Design the body of an electric gripper. It houses the motor and a control board, and carries the gear case on top. Worst load: 30 N·m and 300 N. Coolant mist. 4,000 a year.

z = 0 is the joint with the mounting plate below; x runs across the fingers.
- Plate: Ø75, with a Ø71 recess 3 deep, M4 threads at (±15, ±28) and a hole for a 4 mm pin at (−31.5, 0). The Ø54 board lies in the recess.
- Motor: Ø45 × 24, four M3 threads on Ø38, and a Ø12 hub that turns flush with its top. It drives a 6 mm screw shaft upward, which needs a Ø11 × 1 thrust washer flush at z = 36.
- Gear case: two side plates, 15 mm apart, stand at z = 36. Their keys span 53.95 mm, and M4 screws cross at x = ±31.5, z = 40.6. Gear hubs Ø16 turn at x = ±30.6, z = 54.5; close the case below them.
- A 5 mm cable leaves through an M8 × 1 gland at +y, and a Ø5 lamp shows at −y.

Motor, recess and outside are all round, so I turn a cup from 6061 bar, then mill its top.

The cup is Ø75, bored to Ø56 to clear board and motor. That leaves a 9.5 mm wall, which long M4 screws run down from the top. Tipping at 30 N·m about the closer rows is 30,000 / (2 × 30) = 500 N a screw, easy for M4. A Ø70.95 spigot centres the cup, and the pin clocks it.

The motor hangs from a 4 mm roof in a Ø45.05 seat, which keeps it in line with the screw shaft. Its hub turns flush with its top and would rub on a flat roof, so the roof's underside has a relief, Ø13 and 0.3 deep.

Above z = 36 I leave only two lugs, 15 mm wide and 54 apart inside. They fill the space between the side plates, take their keys and cross screws, and end at 46.2, 0.3 mm under the hubs. So they also close the case. The cup's upper edge is rounded to 5 mm, running out toward the lugs.

Coolant mist passes the 0.3 mm gaps into the gear case, and the shaft's Ø6.6 hole, open by 0.3 mm all round, would lead it on to motor and board. So a Ø7.8 groove in that hole, from z = 33 to 34.4, holds a greased 6 × 1 O-ring and squeezes its cord to 0.9 mm, by a tenth. I've asked the screw's designer for a round shaft there, smooth to Ra 0.4. Mist would also creep in by the motor screws' holes through the roof and by the joint with the plate. At assembly, the spigot's end face and the motor screws' heads are therefore bedded in neutral-cure silicone sealant, which spares the board's copper.

The model, in build123d:

```python
"""Gripper base. A cup over motor and board, with two lugs for the cheeks."""

from math import cos, radians, sin
from build123d import *

SLIP = 0.05
PIN_FIT = 0.02
GLAND_THREAD = 8
GLAND_SEAT_D = 12
SPIGOT_H = 3  # its end face is bedded in neutral-cure silicone sealant
HAND_D = 75
BASE_H = 36
BASE_SPIGOT = 71
BASE_ROUND = 5
BASE_ROUND_FROM = 42
BASE_ROOM, BASE_ROOF, MOTOR_SEAT = 56, 4, 4
BASE_SCREW, BASE_PIN, BASE_PIN_DEPTH = (15, 28), (-31.5, 0), 6
CHEEK_GAP = 15
CHEEK_SCREW = (31.5, 40.6)
LUG_X = 27
HUB_GAP = 0.3
SEAM = 0.1
CRANK_PIVOT = Vector(30.6, 54.5)
SMALL_PIN_D = 4
SECTOR_HUB = 16
THRUST_WASHER = (6, 11, 1)
HAND_MOTOR_D = 45
HAND_MOTOR_CIRCLE = 38
HAND_SHAFT = 6
HUB_RELIEF = (13, 0.3)  # over the motor's turning hub: diameter, depth
SHAFT_GROOVE = (7.8, 1.4, 33)  # for a 6 x 1 O-ring round the shaft: diameter, width, z of its lower side
HAND_CABLE_Z = 6
LAMP_D, LAMP_Z = 5, 8
MOTOR_SINK = (6.2, 2)  # the heads are bedded in the spigot's sealant
BASE_SINK = (7.5, 6)
METRIC = {3: (0.5, 3.4, 5.5, 2.5), 4: (0.7, 4.5, 7, 3), 5: (0.8, 5.5, 8.5, 4), 6: (1, 6.6, 10, 5), 8: (1.25, 9, 13, 6), 12: (1.75, 13.5, 18, 10)}
PITCH, CLEARANCE, HEAD, KEY = ({m: row[k] for m, row in METRIC.items()} for k in range(4))


def polar(r, angle):
    return r * cos(radians(angle)), r * sin(radians(angle))


def circle_of(d, count, start=0):
    return [polar(d / 2, start + k * 360 / count) for k in range(count)]


BASE_SCREWS = [(a * BASE_SCREW[0], b * BASE_SCREW[1]) for a, b in ((1, 1), (-1, 1), (-1, -1), (1, -1))]
HAND_MOTOR_SCREWS = circle_of(HAND_MOTOR_CIRCLE, 4, 45)
LUG_TOP = CRANK_PIVOT.Y - SECTOR_HUB / 2 - HUB_GAP
UP = (Align.CENTER, Align.CENTER, Align.MIN)
DOWN = (Align.CENTER, Align.CENTER, Align.MAX)
CUT = Mode.SUBTRACT


def half_section(*corners):
    """Half the section of a round piece. A corner is (diameter, z), (diameter, z, chamfer) or (diameter, z, radius, fillet)."""
    with BuildSketch(Plane.XZ) as section:
        Polygon(*[(d / 2, z) for d, z, *_ in corners], align=None)
        for d, z, size, *how in (corner for corner in corners if len(corner) > 2):
            (how[0] if how else chamfer)(section.vertices().sort_by_distance((d / 2, z, 0))[0], size)
    return section.sketch


def at_height(points, z):
    return [(x, y, z) for x, y in points]


UPRIGHT = Rot(90, 0, 0)  # lays the cross screws' holes along y, and stands the rounded edge's profile up
HAND_CABLE = Pos(0, HAND_D / 2 - 1, HAND_CABLE_Z) * Rot(-90, 0, 0)
LAMP = Rot(0, 0, -90) * Pos(HAND_D / 2, 0, LAMP_Z) * Rot(0, 90, 0)
WASHER_SEAT = THRUST_WASHER[1] + 0.2


def gripper_base_section():
    ceiling, seat = BASE_H - BASE_ROOF, HAND_MOTOR_D + SLIP
    hub, relief = HUB_RELIEF[0], ceiling + HUB_RELIEF[1]
    return half_section((0, relief), (hub, relief), (hub, ceiling), (seat, ceiling), (seat, ceiling - MOTOR_SEAT, 0.5), (BASE_ROOM, ceiling - MOTOR_SEAT), (BASE_ROOM, -SPIGOT_H, 0.5),
                        (BASE_SPIGOT - SLIP, -SPIGOT_H, 0.5), (BASE_SPIGOT - SLIP, SEAM), (HAND_D, SEAM, 0.3), (HAND_D, LUG_TOP), (0, LUG_TOP))


def shoulder_path():
    """The rounded edge of the gripper's cup; it runs out toward the lugs."""
    with BuildLine(Plane.XY.offset(BASE_H)) as path:
        arc = CenterArc((0, 0), HAND_D / 2, BASE_ROUND_FROM, 180 - 2 * BASE_ROUND_FROM)
        for end, side in ((0, -1), (1, 1)):
            Line(arc @ end, arc @ end + (arc % end) * side * HAND_D / 4)
    return path.wire()


def both_sides(*points):
    return [(side * x, y) for x, y, *_ in points for side in (1, -1)]


path = shoulder_path()
start = path.vertices().sort_by(Axis.X)[-1]
with BuildPart() as shoulder:
    with BuildSketch(Plane(Pos(start) * Rot(0, 0, BASE_ROUND_FROM) * UPRIGHT)):
        Rectangle(2 * BASE_ROUND, 2 * BASE_ROUND)
        with Locations((-BASE_ROUND, -BASE_ROUND)):
            Circle(BASE_ROUND, mode=CUT)
    sweep(path=path)
    mirror(about=Plane.XZ)
with BuildPart() as base:
    revolve(gripper_base_section(), Axis.Z)
    with BuildSketch(Plane.XY.offset(BASE_H)):
        Rectangle(2 * HAND_D, 2 * HAND_D)
        Rectangle(2 * HAND_D, CHEEK_GAP, mode=CUT)
        Rectangle(2 * LUG_X, CHEEK_GAP)
    extrude(amount=BASE_H, mode=CUT)
    add(shoulder.part, mode=CUT)
    with Locations((0, 0, BASE_H)):
        CounterBoreHole(CLEARANCE[HAND_SHAFT] / 2, WASHER_SEAT / 2, THRUST_WASHER[2])
    with Locations((0, 0, SHAFT_GROOVE[2])):
        Cylinder(SHAFT_GROOVE[0] / 2, SHAFT_GROOVE[1], align=UP, mode=CUT)
    with Locations(*at_height(HAND_MOTOR_SCREWS, BASE_H)):
        CounterBoreHole(CLEARANCE[3] / 2, MOTOR_SINK[0] / 2, MOTOR_SINK[1])
    with Locations(*at_height(BASE_SCREWS, BASE_H)):
        CounterBoreHole(CLEARANCE[4] / 2, BASE_SINK[0] / 2, BASE_SINK[1])
    with Locations((*BASE_PIN, -SPIGOT_H)):
        Cylinder((SMALL_PIN_D - PIN_FIT) / 2, BASE_PIN_DEPTH + 0.5, align=UP, mode=CUT)
    with Locations(UPRIGHT), Locations(*both_sides(CHEEK_SCREW)):
        Cylinder(2, CHEEK_GAP, mode=CUT)
    with Locations(HAND_CABLE):
        Cylinder(GLAND_SEAT_D / 2, 3, align=UP, mode=CUT)
        Cylinder(GLAND_THREAD / 2, 14, align=DOWN, mode=CUT)
    with Locations(LAMP):
        Cylinder(LAMP_D / 2, 14, align=DOWN, mode=CUT)

result = base.part
```
